This part covers the ball screw of a linear slide under a wafer stage, so that grease and wear stay below. It's fixed to a motor block and an end plate, which stand at the ends of a cast iron base and whose seats lie level, with M3 threads at 54 and 786 from the motor's face, 22 each side of the middle; the block's seat runs from 43.5, where the block steps up by 3, to 64, the plate's from 780 to 792. The moving saddle straddles it at up to 500 mm/s through a channel 70 wide, whose floor is 1 below those seats and whose top is 6 above them. Two for each machine, one here and one on a second slide of the same length, 120 a year, in a clean room.

The saddle passes under the strip, so nothing can support it between 64 and 780, and it has only 1 mm to sag. Held flat at both ends, a 3 thick aluminium strip sags ρgL⁴ / (32Eh²) = 0.35 mm over 716. Aluminium grows about 0.012 mm per metre and degree more than the iron base, so a strip screwed fast at both ends would buckle after warming by about 5 degrees, and could rub on the saddle. Only the motor block's screws are therefore tightened fully. The end plate's are set to 0.1 N m with thread locker: they press the strip flat with some 330 N, but let it slide in its 3.4 holes at about 130 N, where it takes 800 to buckle it, and the sag stays below 0.5 mm. The short seats won't hold it quite rigidly, so the gap is checked with the screws set.

Flat bar 70 x 3 comes straight and close to size: it is sawn to 748, then trimmed to 68 wide, grooved and drilled on the router and anodised. The 68 width leaves 1 at each side of the channel, and the top stays 3 below the saddle's. Four 3.4 holes match the threads. Nine grooves, 2 wide and 0.5 deep, run along the upper face.

The part in build123d (millimetres):

```python
"""X cover. Ribbed strip that passes through the saddle's channel."""

import math
from collections import namedtuple
from build123d import *

def grid(us, vs):
    return [(u, v) for u in us for v in vs]


def pair(half, middle=0):
    return (middle - half, middle + half)


CLEAR = {2: 2.4, 3: 3.4, 4: 4.5, 5: 5.5, 6: 6.6, 8: 9, 12: 13.5}
CENTRE = ((0, 0),)
CUT = Mode.SUBTRACT
X_STAGE, Y_STAGE_Y, PARK = (450, 585), 1057, (1150, 850)  # the motors' faces, and the chuck's middle
COVER_W = 68
COVER_T = 3
COVER_X = 44
COVER_SCREW_X = 54
COVER_SCREW_Y = 22
WING_Y = 40.5
END_PLATE_T = 12
Stage = namedtuple("Stage", "length lead saddle fixings motor_length stop_post side overrun")
STAGES = {
    "X": Stage(780, 10, PARK[0] - X_STAGE[0], (100, 300, 500, 700), 82, 0, 1, 14),
    "Y": Stage(780, 10, Y_STAGE_Y - PARK[1], pair(WING_Y, Y_STAGE_Y - X_STAGE[1]), 82, 100, -1, 14),
    "Focus": Stage(240, 2, 140, (90, 200), 118, 0, 1, 1),  # a wafer is in focus near mid stroke
    "Lift": Stage(426, 4, 164, (90, 240, 390), 118, 0, 1, 3),
}


def across(axis, start, end):
    """The sketch plane from which a feature runs between two coordinates along an axis."""
    low, high = sorted((start, end))
    return {"x": Plane.YZ.offset(low), "y": Plane.XZ.offset(-high), "z": Plane.XY.offset(low)}[axis]


def outline(points):
    """A face through corners (u, v), or (u, v, radius) where they are rounded."""
    spots, corners, edges = [Vector(p[0], p[1]) for p in points], [], []
    for k, (point, here) in enumerate(zip(points, spots)):
        back, on = (spots[k - 1] - here).normalized(), (spots[(k + 1) % len(spots)] - here).normalized()
        if len(point) > 2 and point[2]:
            half = math.acos(back.dot(on)) / 2
            leg, crown = point[2] / math.tan(half), point[2] / math.sin(half) - point[2]
            corners.append((here + back * leg, here + (back + on).normalized() * crown, here + on * leg))
        else:
            corners.append((here,))
    for before, corner in zip(corners[-1:] + corners, corners):
        if (corner[0] - before[-1]).length > 1e-6:
            edges.append(Edge.make_line(before[-1], corner[0]))
        if len(corner) > 1:
            edges.append(Edge.make_three_point_arc(*corner))
    return Face(Wire(edges))


def oblong(u0, u1, v0, v1, radius=0):
    return outline([(u0, v0, radius), (u1, v0, radius), (u1, v1, radius), (u0, v1, radius)])


def block(x0, x1, y0, y1, z0, z1, mode=Mode.ADD):
    with Locations(((x0 + x1) / 2, (y0 + y1) / 2, (z0 + z1) / 2)):
        Box(abs(x1 - x0), abs(y1 - y0), abs(z1 - z0), mode=mode)


def rounds(d, axis, start, end, at=CENTRE, mode=Mode.ADD):
    with Locations(*[across(axis, start, end).location * Pos(*point) for point in at]):
        Cylinder(d / 2, abs(end - start), align=(Align.CENTER, Align.CENTER, Align.MIN), mode=mode)


def holes(d, axis, start, end, at=CENTRE):
    rounds(d, axis, start, end, at, CUT)


def windows(face, axis, start, end, at):
    plane = across(axis, start, end)
    extrude(Sketch([plane * (Pos(*point) * face) for point in at]), abs(end - start), dir=plane.z_dir, mode=CUT)


def cover_holes(stage):
    return grid((COVER_SCREW_X, STAGES[stage].length + END_PLATE_T / 2), pair(COVER_SCREW_Y))


stage = "X"

end = STAGES[stage].length + END_PLATE_T
with BuildPart() as cover:
    block(COVER_X, end, *pair(COVER_W / 2), 0, COVER_T)
    windows(oblong(*pair(1), COVER_T - 0.5, COVER_T), "x", COVER_X, end, [(4 * k, 0) for k in range(-4, 5)])
    holes(CLEAR[3], "z", 0, COVER_T, cover_holes(stage))

result = cover.part
```
